The side walls of a positioner's welded column are 8 mm steel, 1,043 mm tall, and too lively without support. I need a stiffener for the outside of each, running level at about mid-height.

The wall stands back 30 mm from the edges of the column's front and back plates. These are 367 mm apart inside and will close the stiffener's ends. It mustn't stick out past their edges. It has no load of its own beyond keeping the wall flat. The column is stress-relieved hot and then painted, and it lives in welding dust. Two per machine, 120 a year.

A closed section stiffens the wall better than a flat bar of the same weight. Dust settles on its level top as it would on the bar's, but lies there in the open and wipes off. Square tube, 30 x 30 x 3 mm, fills the 30 mm recess exactly, so its outer face is flush with the plates' edges.

It is stock S235 tube, sawn square; folding a channel would take more work for less stiffness. I cut it to 366 mm, 1 mm short of the 367 mm gap, so that it drops in without grinding and the seam takes up the difference.

With its ends closed, the tube would trap air that expands during stress relief. One 4 mm hole at mid-length, through one wall only, lets it out. Turned downward, the hole also stays clear of falling dust.

The part in FreeCAD (millimetres):

```python
"""Column rib. Z runs along the tube from the column's back plate to its front; -Y, the vented side, faces down in the column."""

import FreeCAD as App
import Part
from FreeCAD import Vector

WELD_GAP = 1  # room for a cut piece in a weldment; it is tacked against one side, and the seam fills the other
WALL = 8
RIB_DEPTH, RIB_WALL, RIB_R = 30, 3, 4  # the side walls stand back by the depth of their ribs
VENT_D = 4  # one in each closed rib
COLUMN_D = 390
FRONT_T = 15
COLUMN_INSIDE = COLUMN_D - WALL - FRONT_T
COLUMN_RIB_H = 30
COLUMN_RIB_L = COLUMN_INSIDE - WELD_GAP


def rounded_bar(w, h, r, length):
    bar = Part.makeBox(w, h, length, Vector(-w / 2, -h / 2, 0))
    return bar.makeFillet(r, [e for e in bar.Edges if e.BoundBox.ZLength > length / 2])


w = COLUMN_RIB_H
length = COLUMN_RIB_L

tube = rounded_bar(RIB_DEPTH, w, RIB_R, length)
tube = tube.cut(rounded_bar(RIB_DEPTH - 2 * RIB_WALL, w - 2 * RIB_WALL, RIB_R - RIB_WALL, length))
tube = tube.cut(Part.makeCylinder(VENT_D / 2, w, Vector(0, 0, length / 2), Vector(0, -1, 0)))

result = tube
Part.show(result)
```
